The body-side half of a housing round a robot's right thigh, with its drive and metal frame. Datum: hip axis; x to the knee at 155, z outward from the robot's middle plane, y toward the leg's front edge (right-handed).

- The drive is 114 mm across, and the part slides over it from outside. The frame's inner face is at z 109, with M3 threads at (72, -19) and (102, -15).
- The outer half meets it at z 145, with screw tabs inside the edge at z 141, near (94, 26), (64, -51) and (-47, 37). Both halves share one outline: radius 60 at the hip, 22 at the knee.
- At the hip the part enters a fixed sleeve of 122 mm bore, z 94 to 103, and carries a felt ring, 115 x 122.6 mm, on its end at z 99.
- The shank swings out at the knee through 77 degrees, from z 114 outward.
- The hip turns 45 degrees each way; the body's side lies at z 88.5.
- Rain, sun, knocks; no paint. 1,000 a year.

I make this a deep tray in ASA, coloured through, with 2 mm walls. It opens outward at z 145, and its sides lean by only 0.6 degrees. With much more, the narrow end at the hip could not slide over the 114 mm drive; it has 0.4 mm to spare all round.

The floor lies at z 107, 4 mm clear of the fixed sleeve. At the hip the drum runs on to z 99, where it is just under 119 mm across. That leaves 1.6 mm all round in the sleeve, and the end's flat ring is what the felt is glued to.

Two countersunk screws hold the floor to the frame. Three more pass inward through the side wall into the outer half's tabs. Their holes cross the mould's pull, so they are drilled in a jig.

Round the knee the wall is cut away from z 113.3 outward, so the shank can swing. That mouth stays open, and dirt can get in there. A round boss at the knee stands out to z 103.

CAD program (CadQuery, mm):

```python
"""Thigh inner cover right."""

import math
import cadquery as cq

THIGH_L = 155


def polar(r, angle, about=(0, 0)):
    return about[0] + r * math.cos(math.radians(angle)), about[1] + r * math.sin(math.radians(angle))


CLEAR = {3: 3.4, 4: 4.5, 5: 5.5}  # ISO 273, medium
SINK = {3: 6.72, 4: 8.96}  # ISO 10642 heads
GAP = 0.2  # round a moulding
LEAST_DRAFT = 0.6  # degrees; the least on deep cores and ribs
DRUM_R = 60
KNEE_R = 22
THIGH_SKIN = [(0, 0, DRUM_R), (88, -76, -50), (THIGH_L, 0, KNEE_R), (THIGH_L - 17, 19, 11), (41, 66, -8), (20, 65, 11), (6, 69, 11)]
DRUM_START = 99
THIGH_IN = 107
THIGH_SEAM = 145
COVER_WALL = 2
KNEE_MOUTH, KNEE_MOUTH_R, KNEE_BOSS = (THIGH_L - 39, THIGH_L - 26), 6, (103, 159)  # where the mouth opens in front and behind; the faces of the round bosses
THIGH_FLOOR = 109
CHEEK_IN = 113.5
COVER_SCREWS = [(72, 19), (102, 15)]
DRUM_SCREW_X = 141
DRUM_SCREW_ANGLE = 218


def belt_runs(circles, inset=0.0):
    """Start, end and direction of each straight run of a belt that goes anticlockwise round circles (x, y, radius)."""
    wheels = [(cq.Vector(x, y), r - inset) for x, y, r in circles]
    runs = []
    for (a, ra), (b, rb) in zip(wheels, wheels[1:] + wheels[:1]):
        span = b - a
        angle = math.atan2(span.y, span.x) + math.asin((ra - rb) / span.Length)
        way = cq.Vector(math.cos(angle), math.sin(angle))
        out = cq.Vector(way.y, -way.x)
        runs.append((a + out * ra, b + out * rb, way))
    return runs


def belt(flat, circles, inset=0.0):
    """The outline of that belt, drawn on a workplane."""
    runs = belt_runs(circles, inset)
    flat = flat.moveTo(runs[0][0].x, runs[0][0].y)
    for (_, end, _), (onward, _, _) in zip(runs, runs[1:] + runs[:1]):
        flat = flat.lineTo(end.x, end.y).tangentArcPoint((onward.x, onward.y), relative=False)
    return flat.close()


def slope(degrees):
    return math.tan(math.radians(degrees))


def skin(z0, z1, inset=0.0, draft=LEAST_DRAFT):
    """The thigh's outline from z0 to z1, narrowing by the draft."""
    return belt(cq.Workplane("XY", origin=(0, 0, z0)), THIGH_SKIN, inset).extrude(z1 - z0, taper=draft)


def countersink(plane, m, depth):
    """Clearance hole for an ISO 10642 screw whose head lies flush with a plane that faces out."""
    head, shank = SINK[m] / 2, CLEAR[m] / 2
    hole = (
        cq.Workplane("XZ")
        .polyline([(0, 1), (head, 1), (head, 0), (shank, shank - head), (shank, -depth), (0, -depth)])
        .close()
        .revolve(360, (0, 0), (0, 1))
    )
    return cq.Workplane(obj=hole.val().moved(plane.location))


def drum_screws():
    """Planes whose z points out of the thigh's inner cover, at the screws that hold the outer one."""
    runs = belt_runs(THIGH_SKIN)
    spots = [(cq.Vector(*polar(DRUM_R - 0.2, DRUM_SCREW_ANGLE)), cq.Vector(*polar(1, DRUM_SCREW_ANGLE)))]
    spots += [(start + (end - start) * share, cq.Vector(way.y, -way.x)) for (start, end, way), share in ((runs[1], 0.12), (runs[3], 0.75))]
    return [cq.Plane(origin=(at.x, at.y, DRUM_SCREW_X), xDir=(0, 0, 1), normal=out) for at, out in spots]


def knee_mouth(floor):
    """Where the shank and its lever leave the thigh; the floor is the side of a cover's boss."""
    r = KNEE_MOUTH_R
    mouth = cq.Workplane("XY")
    for start, (y0, y1) in zip(KNEE_MOUTH, ((0, 45), (-45, 0))):
        corners = [(start + r, floor + r, r), (THIGH_L + 40, floor + 1, 1), (THIGH_L + 40, floor + 50, 1), (start - 2, floor + 50, 1)]
        mouth = mouth.add(belt(cq.Workplane("XZ").workplane(offset=y0), corners).extrude(y1 - y0))
    return mouth.combine()


def knee_boss(wall, root, face):
    """The round end of a thigh's cover; with wall, the room inside it."""
    return (
        cq.Workplane("XY", origin=(THIGH_L, 0, root))
        .circle(KNEE_R - 0.6 - wall)
        .extrude(face + wall - root, taper=3)
        .faces("<Z")
        .edges()
        .fillet(4 - wall)
    )


def drum_end(wall):
    """The drum runs on into the fixed sleeve."""
    d = 2 * (DRUM_R - wall - (THIGH_SEAM - DRUM_START) * slope(LEAST_DRAFT)) - GAP * (not wall)
    return cq.Workplane("XY", origin=(0, 0, DRUM_START)).circle(d / 2).extrude(THIGH_FLOOR - DRUM_START, taper=-LEAST_DRAFT)


def inner_cover_moulding():
    lean = (THIGH_SEAM - THIGH_FLOOR) * slope(LEAST_DRAFT)
    cover = (
        skin(THIGH_SEAM, THIGH_FLOOR)
        .union(skin(THIGH_FLOOR, THIGH_IN, lean, draft=20))
        .union(drum_end(0))
        .union(knee_boss(0, THIGH_FLOOR, KNEE_BOSS[0]))
        .cut(skin(THIGH_SEAM, THIGH_FLOOR, COVER_WALL))
        .cut(drum_end(COVER_WALL + 0.1))
        .cut(knee_boss(COVER_WALL, THIGH_FLOOR, KNEE_BOSS[0]))
        .cut(knee_mouth(CHEEK_IN - GAP))
    )
    for x, y in COVER_SCREWS:
        plane = cq.Plane(origin=(x, y, THIGH_IN), xDir=(1, 0, 0), normal=(0, 0, -1))
        cover = cover.cut(countersink(plane, 3, THIGH_FLOOR + 1 - THIGH_IN))
    return cover


def make_thigh_inner_cover_left():
    cover = inner_cover_moulding()
    for plane in drum_screws():
        cover = cover.cut(countersink(plane, 3, 3))
    return cover


piece = make_thigh_inner_cover_left()

result = piece.mirror("XZ")
```
